Inside a cabinet door, a cover must enclose the back of the lock cylinder and help clamp the handle's housing to the sheet. Heights are from the middle of the door's cut-out, 25 mm wide and 160 high; depths are from the door's outer face; left and right are as seen from inside.

The sheet is 1.2 mm thick. Two 7.5 mm bosses of the housing, on the centreline 22 and 75 mm down, end at depth 9.2 and take 3.5 mm screws. The cylinder fills 29.5 to 62.5 mm down and ends at depth 21. Its bit reaches 14.7 mm left and turns downward; its screw head reaches 11.4 mm right. When the lever is lifted, the cylinder swings out through the cut-out and first dips, about 3 mm by depth 9 and 4.6 mm in all. A sliding steel link passes 16 mm to the right, at depths 5.9 to 8.9. Indoor use, 3,000 a year.

The cover has two levels, because the screws need a low seat and the cylinder a deep pocket. It is moulded in glass-filled nylon, PA6-GF30, with 2 mm walls and 1 degree of draft, and opens in one direction without slides.

The lower level is 34 x 68 mm. Its rim stands on the sheet either side of the cut-out and 2.5 mm past its lower end, while its top starts 0.3 mm clear of the two bosses. Tightening the screws therefore clamps the sheet between cover and housing. If the rim and the top landed together, with no gap left to take up, the bosses could carry the whole force and leave the sheet loose. The screw holes are 3.8 mm.

The pocket is 32 x 43 mm and leaves 1 mm behind the cylinder. Below the cylinder it has about 5 mm, enough for the 3 mm dip.

Everything is shifted 2 mm to the left of the centreline. The bit needs that room on the left, and on the right the rim then ends at 15 mm, 1 mm short of the moving link.

CAD program (CadQuery, mm):

```python
"""Handle cap. Covers the cylinder inside the door, and clamps the housing's lower end."""

import cadquery as cq

THIN = 1.21
PLATE_T = 3.04
DRAFT = 1
ROD_D = 5.9
ROD_Z = 4.7
LINK_Z = ROD_Z + 0.2 * ROD_D
CASE_Z = LINK_Z + PLATE_T + 0.3
CAP_Z = CASE_Z + 0.3  # clear of the bosses, so that the rim meets the sheet first
CASE_WALL = 2
CAP_SCREWS = (-75, -22)
LEVER_FACE = -19
CYLINDER_L = 40


def cap_hull(inset=0):
    hull = cq.Workplane("XY")
    for w, l, z0, z1 in (34, 68, THIN, CAP_Z), (32, 43, CAP_Z, LEVER_FACE + CYLINDER_L + 1):
        outline = cq.Sketch().rect(w - 2 * inset, l - 2 * inset).vertices().fillet(4 - inset)
        hull = hull.union(
            cq.Workplane("XY", origin=(-2, sum(CAP_SCREWS) / 2, z0))
            .placeSketch(outline)
            .extrude(z1 + CASE_WALL - z0 - inset, taper=DRAFT)
        )
    return hull.faces(">Z").edges().fillet(3 - inset)


screw_holes = (
    cq.Workplane("XY", origin=(0, 0, CAP_Z))
    .pushPoints([(0, y) for y in CAP_SCREWS])
    .circle(3.8 / 2)
    .extrude(CASE_WALL)
)

result = cap_hull().cut(cap_hull(CASE_WALL)).cut(screw_holes)
```
